- Purpose: fill the gap between a guide block and the side plate of a sliding couch, so that bolting up does not pull the blocks sideways on their rails.
- The gap is 2 mm by design. Two welded frames make it anything from 1 to 4 mm.
- Guide block: face 68 x 46 mm, four M5 threads on a 28 x 36 mm pattern about its centre, the 28 along the length. The threads go right through, and the rail lies 7 mm below the face.
- Side plate: 6 mm steel with matching 5.5 mm holes. M5 x 14 screws pass plate and shim into the block.
- Load: about 2 kN in the plane of the joint, carried by friction.
- Four places in each machine, 320 a year.

Machining the welded frames to match would cost more than measuring each gap and filling it. The part is therefore a flat plate made in several thicknesses from 1 to 4 mm, with 2 mm as the nominal one. The fitter picks one for each block.

At 68 x 48 mm it covers the whole face of the block and stands 1 mm over each long edge, so the screws clamp metal over the full area and the joint holds by friction. Four closed 5.5 mm holes keep it in place once the screws are in. Open slots would let it go in later, but would take away clamped area beside the screws.

With the 2 mm plate, 14 - 6 - 2 = 6 mm of screw reach into the block; with 4 mm only 4 mm would be left, less than the screw's diameter, so M5 x 16 screws go there and reach 16 - 6 - 4 = 6 mm. With 1 mm it would be 7 mm, and the tips would touch the rail, so M5 x 12 screws go there instead.

DC01 sheet comes in the thicknesses needed up to 3 mm; thicker plates are cut from pickled hot-rolled S235 sheet. The plates are laser-cut, tumbled so that no burr holds the faces apart, and zinc plated.

CAD program (OpenSCAD, mm):

```openscad
// Block shim. One of 1 to 4 mm is picked for each block at fitting, to suit the two welded frames

$fn = 96;

eps = 0.01;
clear_5 = 5.5;
block_shim = 2;
block_holes = [for (y = [-14, 14], z = [-18, 18]) [y, z]];

module panel(u0, u1, v0, v1, r) {
    translate([u0 + r, v0 + r])
        offset(r = r)
            square([u1 - u0 - 2 * r, v1 - v0 - 2 * r]);
}

t = block_shim;

// The profile's (u, v) are (y, z)
rotate([90, 0, 90])
    difference() {
        translate([0, 0, -t / 2])
            linear_extrude(height = t)
                panel(-34, 34, -24, 24, 2);
        for (p = block_holes)
            translate([p[0], p[1], -t / 2 - eps])
                cylinder(d = clear_5, h = t + 2 * eps);
    }
```
